Two joints of a robot arm, elbow and wrist, each have a servo motor lying across the link, and its belt must be tensioned by shifting the motor. Please design the plate between motor and housing. One design serves both, so we need 100 a year.

The motor's centre on its flange face is the datum, y along the belt. The motor has a 40 mm square flange, a 30 mm pilot 2.5 high and four M3 threads on a 45 circle at 45°. It hangs through a housing opening 46 wide in x and 48 in y. The ledge beside the opening is level with the flange and has M3 threads at (±26.8, ±9).

Adjustment is ±1 mm along y. Belt pull is up to 150 N, 16 mm above the flange. A belt guard's rim passes 7.5 mm above the flange, over plate and screw heads. The space beside the opening allows 65 mm in x.

A flat plate is enough, because flange and ledge are level: the motor is screwed up against its underside, and the plate rests on the ledge on both sides of the opening. It is milled from aluminium 6061-T6, which locates the 30 mm pilot bore and the slots in one clamping.

The thickness follows from the guard. Four millimetres plus a 3 mm M3 head makes 7, which leaves 0.5 under the rim.

At 61 × 42 mm with 4 mm corners, the plate spans the 46 mm opening and leaves 2 mm of metal outside each slot. The slots are 3.4 wide with 2 mm of travel, for the ±1 mm.

Friction under the four slot screws keeps the setting. At only 1,000 N each they hold 4 × 1,000 × 0.15 = 600 N, four times the belt's pull. A chamfer on the motor side leads the pilot in.

CAD program (FreeCAD, mm):

```python
"""Motor plate 40."""

import math
import FreeCAD as App
import Part
from FreeCAD import Vector

LEAD = 0.5  # lead-in chamfer
CLEAR = {2: 2.4, 2.5: 2.9, 3: 3.4, 4: 4.5, 5: 5.5, 8: 9, 12: 12.5, 16: 16.5}
FRAME40 = dict(pilot=(30, 2.5), circle=45, screw=3, plate=(61, 42, 4), feet=(26.8, 9))
MOUNT_T, SLIDE = 4, 1  # motor plates, and their travel each way for belt tension


def circle_of(d, count, first=0):
    turns = (math.radians(first + 360 * k / count) for k in range(count))
    return [(d / 2 * math.cos(t), d / 2 * math.sin(t)) for t in turns]


def corners(x, y):
    return [(i * x, j * y) for i, j in ((-1, -1), (1, -1), (1, 1), (-1, 1))]


def motor_bolts(frame):
    return circle_of(frame["circle"], 4, 45)


def rounded(width, height, r, thickness):
    box = Part.makeBox(width, height, thickness, Vector(-width / 2, -height / 2, 0))
    upright = [e for e in box.Edges if e.BoundBox.ZLength > thickness / 2]
    return box.makeFillet(r, upright)


def foot_slot(x, y, d, thickness):
    r = d / 2
    a, b = Vector(x + r, y - SLIDE, 0), Vector(x + r, y + SLIDE, 0)
    c, e = Vector(x - r, y + SLIDE, 0), Vector(x - r, y - SLIDE, 0)
    outline = Part.Wire([
        Part.LineSegment(a, b).toShape(),
        Part.Arc(b, Vector(x, y + SLIDE + r, 0), c).toShape(),
        Part.LineSegment(c, e).toShape(),
        Part.Arc(e, Vector(x, y - SLIDE - r, 0), a).toShape(),
    ])
    return Part.Face(outline).extrude(Vector(0, 0, thickness))


frame = FRAME40
screw_d = CLEAR[frame["screw"]]
pilot_r = frame["pilot"][0] / 2

plate = rounded(*frame["plate"], MOUNT_T)
plate = plate.cut([foot_slot(x, y, screw_d, MOUNT_T) for x, y in corners(*frame["feet"])])
plate = plate.cut(Part.makeCylinder(pilot_r, MOUNT_T))
plate = plate.cut(Part.makeCone(pilot_r + LEAD, pilot_r, LEAD))
plate = plate.cut([Part.makeCylinder(screw_d / 2, MOUNT_T, Vector(x, y, 0)) for x, y in motor_bolts(frame)])

result = plate.removeSplitter()
Part.show(result)
```
